We need the middle section of a small servo motor's body. It grips the wound core, carries its heat away and joins the two end housings.

Datum is the shaft axis, x across to the right and y up as seen from the front, angles from +x toward +y. The core is 54.08 mm across and 47.6 mm long, and passes on 3.6 N m. Its 2 mm wide key stands from radius 26.2 to 28.2 at 210°, over the rear 20 mm. A spigot enters each end by 2 mm: 53.36 mm across at the front, 53.96 at the rear. Four M3 tie screws pass at (±14.5, ±26). A 2 mm pin stands 3.5 mm into each end at (26, 14.5).

M4 mounting screws with 7 mm heads are driven from behind, alongside the body, at (±24.75, ±24.75). Room outside is 66 mm square. The body reaches about 95 °C. 5,000 a year.

The section is constant from end to end and thin in places, so I extrude it in 6063-T6. A casting's draft would use up the wall.

The outside is a 59 mm square with recessed corners, which leave the mounting screws and their driver free. Behind the recesses the wall is 1.5 mm; between tie-screw holes and bore it is 1.1 mm.

The core's seat is bored to 54.00 mm, 0.08 mm under the core. Heated to 200 °C, the bore grows by 54 × 23e-6 × 180 = 0.22 mm and slips over. At 95 °C aluminium has outgrown steel by about 0.045 mm, so some 0.035 mm of grip remains. The key's groove is part of the extrusion.

At the front, a 53.4 mm register 2.5 mm deep centres the spigot and leaves a step that stops the core. The rear spigot uses the core's own bore. The length of 53 mm leaves 2.9 mm for it behind the core.

The model, in CadQuery:

```python
"""Stator housing."""

import cadquery as cq

FRONT_L = 35
MIDDLE_L = 53
MIDDLE_W = 59
RECESS_X, RECESS_Y, RECESS_R, EDGE_R = 18.5, 17.5, 28.5, 1  # corner recesses of the middle section
TIE_X, TIE_Y = 14.5, 26
M3_CLEAR = 3.4
LEAD_IN = 0.3
FRONT_REGISTER = 53.4
STATOR_SEAT = 54
DOWEL_CLEAR = 2.2
DOWEL_ROOM = 4.5
MIDDLE_DOWEL = (26, 14.5)
MIDDLE_AT = -FRONT_L
STACK_AT = MIDDLE_AT - 2.5
STATOR_KEY, STATOR_KEY_ANGLE, STATOR_KEY_FLOOR, STATOR_KEY_PLAY = (2, 2, 20), 210, 26.2, 0.1  # DIN 6885; it sets the core's angle in the housing


def corners(x, y):
    return [(x, y), (-x, y), (-x, -y), (x, -y)]


def body(width, length):
    """The square section with its four corner recesses."""
    grow = (width - MIDDLE_W) / 2
    return (
        cq.Workplane("XY")
        .rect(width, 2 * (RECESS_Y + grow))
        .extrude(-length)
        .union(cq.Workplane("XY").rect(2 * (RECESS_X + grow), width).extrude(-length))
        .union(cq.Workplane("XY").circle(RECESS_R + grow).extrude(-length))
        .edges("|Z")
        .fillet(EDGE_R)
    )


MIDDLE_BORE = [(FRONT_REGISTER / 2 + LEAD_IN, 0), (FRONT_REGISTER / 2, -LEAD_IN), (FRONT_REGISTER / 2, STACK_AT - MIDDLE_AT), (STATOR_SEAT / 2, STACK_AT - MIDDLE_AT),
               (STATOR_SEAT / 2, LEAD_IN - MIDDLE_L), (STATOR_SEAT / 2 + LEAD_IN, -MIDDLE_L)]


def key_groove(length):
    """Extruded in the stator housing's bore."""
    return (
        cq.Workplane("XY")
        .rect(2 * (STATOR_KEY[1] + 0.4), STATOR_KEY[0] + STATOR_KEY_PLAY)
        .extrude(-length)
        .edges("|Z")
        .fillet(0.4)
        .translate((STATOR_KEY_FLOOR, 0, 0))
        .rotate((0, 0, 0), (0, 0, 1), STATOR_KEY_ANGLE)
    )


bore = (
    cq.Workplane("XZ")
    .polyline([(0, 0), *MIDDLE_BORE, (0, -MIDDLE_L)])
    .close()
    .revolve(360, (0, 0), (0, 1))
)
ties = cq.Workplane("XY").pushPoints(corners(TIE_X, TIE_Y)).circle(M3_CLEAR / 2).extrude(-MIDDLE_L)
front_dowel = cq.Workplane("XY").center(*MIDDLE_DOWEL).circle(DOWEL_CLEAR / 2).extrude(-DOWEL_ROOM)
rear_dowel = (
    cq.Workplane("XY")
    .workplane(offset=-MIDDLE_L)
    .center(*MIDDLE_DOWEL)
    .circle(DOWEL_CLEAR / 2)
    .extrude(DOWEL_ROOM)
)

result = (
    body(MIDDLE_W, MIDDLE_L)
    .cut(bore)
    .cut(key_groove(MIDDLE_L))
    .cut(ties)
    .cut(front_dowel)
    .cut(rear_dowel)
)
```
